The neck of a milling head holds a turning gear hub in taper roller bearings and needs a cover on top. The datum is the neck's top face, on the hub's axis.

- Neck: grey iron, 214 across, bore 140, free to be tapped. A gasket 0.8 thick when squeezed lies on it.
- The upper bearing's outer ring ends 24.25 below the datum. It may lift by 0.5 at most; sliding splines can drag it up with 900 / 0.028 × 0.1 = 3.2 kN.
- The lock nut is 105 across and level with the datum. The hub ends 2 above it.
- An access cap screws in: M80x1.5, 9 long, under a flange 90 across.
- A grease cup, M10x1 × 8 and 16 across, must feed the bearing, whose rollers are open from above between 110 and 129 across.
- Coolant and chips fall on it.
- Small foundry patterns are affordable. 60 a year.

One piece has to close the neck, hold the bearing down and carry both cap and cup. That means a broad plate with a deep hollow spigot, which a small pattern gives near to shape at 60 a year. It is sand-cast in grey iron, turned, drilled and painted.

The plate is 212 across and 15.2 thick. The spigot, 139.96 across, fits the neck's bore and ends 0.3 above the bearing ring. The ring can lift no further than that, yet the plate still seats on its gasket. Six M8 screws on a 176 circle share the 3.2 kN, about 0.5 kN each, with their heads sunk below the surface.

Inside, a 108 room clears the lock nut by 1.5 all round and the hub's end by 2. The cap's flange lies in a recess 92 across and 2 deep.

The cup stands 58 from the axis, 5 clear of the cap. Its 4 mm duct comes out straight above the open rollers.

The model, in OpenSCAD:

```openscad
// Top cover. Its spigot limits the lift of the hub's bearings, and leads the cup's grease down onto the upper one. The origin lies on the top face.

$fn = 192;
eps = 0.01;

PLAY = 0.04;  // sliding fit in the neck's bore, off the spigot
NIP = 0.3;  // gap between the spigot's end and the bearing ring
CLEARANCE = 9;  // M8
COUNTERBORE = 14;
PORT_D = 10;  // oil and grease ports, M10x1
PORT_PITCH = 1;
GASKET_FITTED = 0.8;
B30216 = [80, 140, 28.25, 14, 21];  // taper rollers
B30216_RING_W = [26, 22];
NECK_TOP_Z = 266;
HUB_NUT_Z = 248;
HUB_SEAT_TOP_Z = HUB_NUT_Z - B30216[2] + B30216_RING_W[1];
TROUGH_D = 131;
HUB_WAY_D = 4;
COVER_D = 212;
COVER_Z = [NECK_TOP_Z + GASKET_FITTED, 282];
COVER_CIRCLE = 176;
COVER_SCREWS = 6;
COVER_SINK = 9;
COVER_ROOM_D = 108;
COVER_ROOM_Z = [252, 270];
CUP_R = 58;
CUP_ANGLE = 166;
CUP_TAP_DEPTH = 9.5;
LID_D = 90;
LID_SEAT_D = LID_D + 2;  // sunk into the cover
LID_Z = COVER_Z[1] - 2;
LID_THREAD_D = 80;

under = COVER_Z[0];
top = COVER_Z[1];
step = COVER_ROOM_Z[0];
ceiling = COVER_ROOM_Z[1];
spigot = B30216[1] - PLAY;
end = HUB_SEAT_TOP_Z + NIP;

rim_r = 6;
edge = 1;
room_edge = 3;


module bolt_circle(d, count, start = 0) {
    for (k = [0 : count - 1])
        rotate([0, 0, start + 360 * k / count])
            translate([d / 2, 0, 0])
                children();
}

// A round piece from half its section, as [diameter, height]; the height 'zero' becomes the piece's origin.
module turned(corners, zero = 0) {
    rotate_extrude()
        polygon([for (c = corners) [c[0] / 2, c[1] - zero]]);
}

module bore(d, depth) {
    translate([0, 0, -depth])
        cylinder(d = d, h = depth + eps);
}

// A blind thread, with its core hole three pitches deeper.
module tapped(d, depth, pitch) {
    bore(d, depth);
    bore(d - pitch, depth + 3 * pitch);
}

module screw_hole(depth, sink) {
    bore(CLEARANCE, depth + eps);
    bore(COUNTERBORE, sink);
}


difference() {
    turned(concat(
        [[LID_THREAD_D, LID_Z], [LID_SEAT_D, LID_Z], [LID_SEAT_D, top]],
        [for (a = [90 : -3 : 0])
            [COVER_D - 2 * rim_r * (1 - cos(a)), top - rim_r * (1 - sin(a))]],
        [
            [COVER_D, under + edge], [COVER_D - 2 * edge, under],
            [spigot, under],
            [spigot, end + edge], [spigot - 2 * edge, end],
            [TROUGH_D, end], [TROUGH_D, step],
            [COVER_ROOM_D, step],
            [COVER_ROOM_D, ceiling - room_edge], [COVER_ROOM_D - 2 * room_edge, ceiling],
            [LID_THREAD_D, ceiling]
        ]
    ), zero = top);

    bolt_circle(COVER_CIRCLE, COVER_SCREWS)
        screw_hole(top - under, COVER_SINK);

    rotate([0, 0, CUP_ANGLE])
        translate([CUP_R, 0, 0]) {
            tapped(PORT_D, CUP_TAP_DEPTH, PORT_PITCH);
            bore(HUB_WAY_D, top - step + eps);
        }
}
```
